This part encloses the holding brake of a servo motor and carries the encoder and its cover. Datum: its front face, z = 0, with z running rearward along the axis.

The motor's bracket in front has a 112.96 mm spigot, 5 high, with an O-ring; M5 threads 12 deep at x 33, y 57 and at quarter turns from there; and a 4 mm dowel standing out 5 mm at 57, -25. The brake is 94 mm across and ends at z = 41.5.

The encoder sits at z = 54: a 96 mm plate with a 39.97 mm pilot, 4 long, and M4 screws on radius 42.5 at 60, 180 and 280 degrees. Round it goes a cover with a 113 mm bore, 5.5 deep, and M4 screws at 57, 33 and at quarter turns.

Encoder and cover weigh under 1 kg. Coolant spray, IP65. Stay within a 140 mm square. 3,000 a year; our pressure die line is sound only up to 6 mm of wall.

The loads are small, so sealing and alignment decide the shape. The bracket's and the cover's screws lie outside the 113 mm joints, which calls for solid ribs far thicker than 6 mm. That rules out the pressure line, so I cast it in A356 in a gravity die, with 1.6 degrees of draft in the room.

Four ribs run the full length and take the cover's M4 threads. The other four stop as 10 mm lugs, so the M5 screws to the bracket stay short.

The front is bored to 113 mm with a sloped lead-in that eases the O-ring in; the wall there is 4.2 mm. The rear gets a 112.96 mm spigot with a groove for a 110 x 2 O-ring, and a 40 mm bore for the encoder's pilot. The mouth is finished with the part held on its turned spigot, which keeps both ends in line. The rear wall is 4 mm, and 5 mm bosses behind the encoder's screws give them 9 mm of thread. A 4.1 mm hole clears the dowel, so the housing goes on one way only.

CAD program (FreeCAD, mm):

```python
"""Brake housing."""

import math
import FreeCAD as App
import Part
from FreeCAD import Vector

HALF, RIB_SIDE, RIB_ROUND, WAIST, SCOOP = 63, 39, 6, 61.5, 8
RIB_LONG, RIB_SHORT = HALF - RIB_ROUND, RIB_SIDE - RIB_ROUND
QUARTERS = (0, 90, 180, 270)
STOCK = 1
FOOT = 1.5
CORE_DRAFT = 1.6
SHORT_DRAFT = 5
DOWEL_D = 4
DOWEL_DEPTH = 7
DOWEL_CLEAR = DOWEL_D + 0.1
HOUSING_DOWEL = (RIB_LONG, -25)  # the brake housing goes on one way only
SPIGOT_D, SPIGOT_BORE, SPIGOT_H, SPIGOT_PLAY = 113, 104, 5, 0.04
GROOVE_D = 110
GROOVE_W = 2.65
GROOVE_AT = 1
O_RING_LEAD = (0.7, 1.2)
HOUSING_L = 54
HOUSING_GROW = (-0.8, -1.4)
LUG_T, RELIEF_SIDE, RELIEF_R = 10, 26.5, 60
HOUSING_WALL, ENCODER_PILOT, BASE_BOSS, COVER_THREAD = 4, 40, 5, 9
BASE_D = 96
BASE_SCREW_R = 42.5
BASE_SCREW_ANGLES = (60, 180, 280)
PITCH = {3: 0.5, 4: 0.7, 5: 0.8, 6: 1}
CLEAR = {3: 3.4, 4: 4.5, 5: 5.5, 6: 6.6}
ORIGIN, Z_AXIS = Vector(0, 0, 0), Vector(0, 0, 1)


def tan(degrees):
    return math.tan(math.radians(degrees))


def polar(r, degrees):
    return r * math.cos(math.radians(degrees)), r * math.sin(math.radians(degrees))


def turned(point, degrees):
    return polar(math.hypot(*point), math.degrees(math.atan2(point[1], point[0])) + degrees)


def around(r, angles):
    return [polar(r, a) for a in angles]


TIE_RIBS = [turned((RIB_LONG, RIB_SHORT), a) for a in QUARTERS]
LUG_RIBS = [turned((RIB_SHORT, RIB_LONG), a) for a in QUARTERS]
BASE_SCREWS = around(BASE_SCREW_R, BASE_SCREW_ANGLES)


def joined(corners):
    """A closed wire with straight lines between its corners, each one point or the three points of an arc."""
    edges = []
    for k, corner in enumerate(corners):
        before = corners[k - 1][-1]
        if before.distanceToPoint(corner[0]) > 1e-6:
            edges.append(Part.LineSegment(before, corner[0]).toShape())
        if len(corner) == 3:
            edges.append(Part.Arc(*corner).toShape())
    return Part.Wire(edges)


def polygon(points, rounds={}):
    """A closed polygon; rounds: the fillet's radius by the number of the corner."""
    corners = []
    for k, p in enumerate(points):
        if k not in rounds:
            corners.append([p])
            continue
        radius = rounds[k]
        a = (points[k - 1] - p).normalize()
        b = (points[(k + 1) % len(points)] - p).normalize()
        half = a.getAngle(b) / 2
        run = radius / math.tan(half)
        middle = p + (a + b).normalize() * (radius / math.sin(half) - radius)
        corners.append([p + a * run, middle, p + b * run])
    return joined(corners)


def ribbed(half, side, waist, corner, scoop):
    """A cross with rounded arms, on a circle."""
    y = side + scoop
    x = math.sqrt((waist + scoop) ** 2 - y ** 2)
    lean = math.degrees(math.atan2(y, x))
    # centre, radius, first and last angle of the arcs in one quarter
    arcs = [
        ((half - corner, side - corner), corner, 0, 90),
        ((x, y), scoop, 270, 180 + lean),
        ((0, 0), waist, lean, 90 - lean),
        ((y, x), scoop, 270 - lean, 180),
        ((side - corner, half - corner), corner, 0, 90),
    ]
    corners = []
    for quarter in QUARTERS:
        for centre, r, first, last in arcs:
            c = Vector(*turned(centre, quarter))
            corners.append([c + Vector(*polar(r, a + quarter)) for a in (first, (first + last) / 2, last)])
    return joined(corners)


def outline(grow):
    """The body's section, grown on every side by so much over the sizes above; less than 0 shrinks it."""
    return ribbed(HALF + grow, RIB_SIDE + grow, WAIST + grow, RIB_ROUND + grow, SCOOP - grow)


def rib_cut(side, radius, grow):
    """What takes a rib away: all beyond a side wall and a back wall, which runs out in the waist."""
    side, radius = side - grow, radius - grow
    corner = ((radius - side * math.sin(math.radians(30))) / math.cos(math.radians(30)), side)
    points = [corner, (HALF + 10, side), (HALF + 10, HALF + 10), polar(radius / math.cos(math.radians(15)), 45)]
    return polygon([Vector(*p) for p in points], {0: 2 + grow})


def drafted(shape, low, high, grow_low, grow_high):
    """A straight-sided solid between two sizes of one section."""
    wires = [shape(g).translated(Vector(0, 0, z)) for z, g in ((low, grow_low), (high, grow_high))]
    return Part.makeLoft(wires, True, True)


def grown(grow, length, z):
    """How much a drafted section is grown at z, from its values at both ends."""
    return grow[0] + (grow[1] - grow[0]) * z / length


def revolved(*points, rounds={}):
    """A half section (radius, z), revolved; rounds: the fillet's radius by the number of the corner."""
    wire = polygon([Vector(r, 0, z) for r, z in points], rounds)
    return Part.Face(wire).revolve(ORIGIN, Z_AXIS, 360)


def post(d, top, bottom, draft=SHORT_DRAFT, foot=FOOT):
    """A cast boss that is d across at its free end; its foot runs out in the floor."""
    wide, under = d / 2 + abs(top - bottom) * tan(draft), bottom + math.copysign(1, bottom - top)
    sunk = bottom + math.copysign(0.05, bottom - top)
    return revolved((0, top), (d / 2, top), (wide, sunk), (wide + foot + 0.2, sunk), (wide + foot + 0.2, under), (0, under),
                    rounds={2: foot})


def drill(d, depth, tap=0, thread=0):
    """A drilled hole down from z = 0 with its point; tapped to a depth if a thread is given."""
    mouth = [(tap / 2, 0), (tap / 2, -thread), (d / 2, -thread)] if tap else [(d / 2, 0)]
    return revolved((0, 0), *mouth, (d / 2, -depth), (0, -depth - d / 2 / tan(59)))


def tapped(d, thread):
    """A blind tapped hole, drilled three pitches deeper than its thread."""
    return drill(d - PITCH[d], thread + 3 * PITCH[d], d, thread)


def spigot_cut(face):
    """What the lathe takes from a rear face: the face, the spigot with its lead-in, and the O-ring's groove."""
    r, top = (SPIGOT_D - SPIGOT_PLAY) / 2, face + SPIGOT_H
    return revolved((HALF + 30, face), (r, face), (r, face + GROOVE_AT), (GROOVE_D / 2, face + GROOVE_AT),
                    (GROOVE_D / 2, face + GROOVE_AT + GROOVE_W), (r, face + GROOVE_AT + GROOVE_W),
                    (r, top - 0.5), (r - 0.5, top), (0, top), (0, top + 2), (HALF + 30, top + 2))


def socket_cut():
    """What the lathe takes from a front face: the face, and the bore for a spigot with its lead-in."""
    r = SPIGOT_D / 2
    return revolved((0, -2), (HALF + 30, -2), (HALF + 30, 0), (r + O_RING_LEAD[0], 0), (r, O_RING_LEAD[1]),
                    (r, SPIGOT_H + 0.5), (0, SPIGOT_H + 0.5))


def cast_spigot(face):
    """The spigot as cast, standing on its face."""
    top, root, sunk = face + SPIGOT_H, SPIGOT_BORE / 2 - SPIGOT_H * tan(SHORT_DRAFT), face - 0.05
    return revolved((root, sunk), (root - FOOT - 0.2, sunk), (root - FOOT - 0.2, face - 1),
                    (SPIGOT_D / 2 + STOCK + 0.25, face - 1), (SPIGOT_D / 2 + STOCK, top), (SPIGOT_BORE / 2, top),
                    rounds={0: FOOT})


def housing_casting():
    top, floor = HOUSING_L + STOCK, HOUSING_L - HOUSING_WALL
    at = lambda z: grown(HOUSING_GROW, HOUSING_L, z)
    mouth, pilot = SPIGOT_D / 2 - STOCK, ENCODER_PILOT / 2 - STOCK
    body = drafted(outline, -STOCK, top, at(-STOCK), at(top))
    # four ribs end in short lugs
    relief = drafted(lambda g: rib_cut(RELIEF_SIDE, RELIEF_R, g), LUG_T, top, 0, 0.6).mirror(ORIGIN, Vector(0, 1, 0))
    body = body.cut([relief.rotated(ORIGIN, Z_AXIS, a) for a in QUARTERS])
    core = revolved((0, -STOCK), (mouth, -STOCK), (mouth - floor * tan(CORE_DRAFT), floor), (pilot, floor),
                    (pilot - 0.3, top - 3), (0, top - 3), rounds={2: 2})
    body = body.cut(core)
    boss = post(9, floor - BASE_BOSS, floor)
    bosses = [boss.translated(Vector(x, y, 0)) for x, y in BASE_SCREWS]
    return body.fuse(bosses + [cast_spigot(top)]).removeSplitter()


def make_brake_housing():
    r = ENCODER_PILOT / 2
    body = housing_casting()
    body = body.cut(socket_cut())
    body = body.cut(spigot_cut(HOUSING_L))
    # seat of the encoder
    seat = revolved((0, LUG_T), (r, LUG_T), (r, HOUSING_L - 0.5), (r + 0.5, HOUSING_L), (BASE_D / 2 + 2, HOUSING_L),
                    (BASE_D / 2 + 2, HOUSING_L + 2), (0, HOUSING_L + 2))
    body = body.cut(seat)
    holes = [Part.makeCylinder(CLEAR[5] / 2, LUG_T, Vector(x, y, 0)) for x, y in LUG_RIBS]
    dowel = drill(DOWEL_CLEAR, DOWEL_DEPTH).rotated(ORIGIN, Vector(1, 0, 0), 180)
    holes.append(dowel.translated(Vector(*HOUSING_DOWEL)))
    thread = tapped(4, COVER_THREAD)
    holes += [thread.translated(Vector(x, y, HOUSING_L)) for x, y in TIE_RIBS]
    depth = HOUSING_WALL + BASE_BOSS
    holes += [Part.makeCylinder(4 / 2, depth, Vector(x, y, HOUSING_L - depth)) for x, y in BASE_SCREWS]
    return body.cut(holes).removeSplitter()


result = make_brake_housing()
Part.show(result)
```
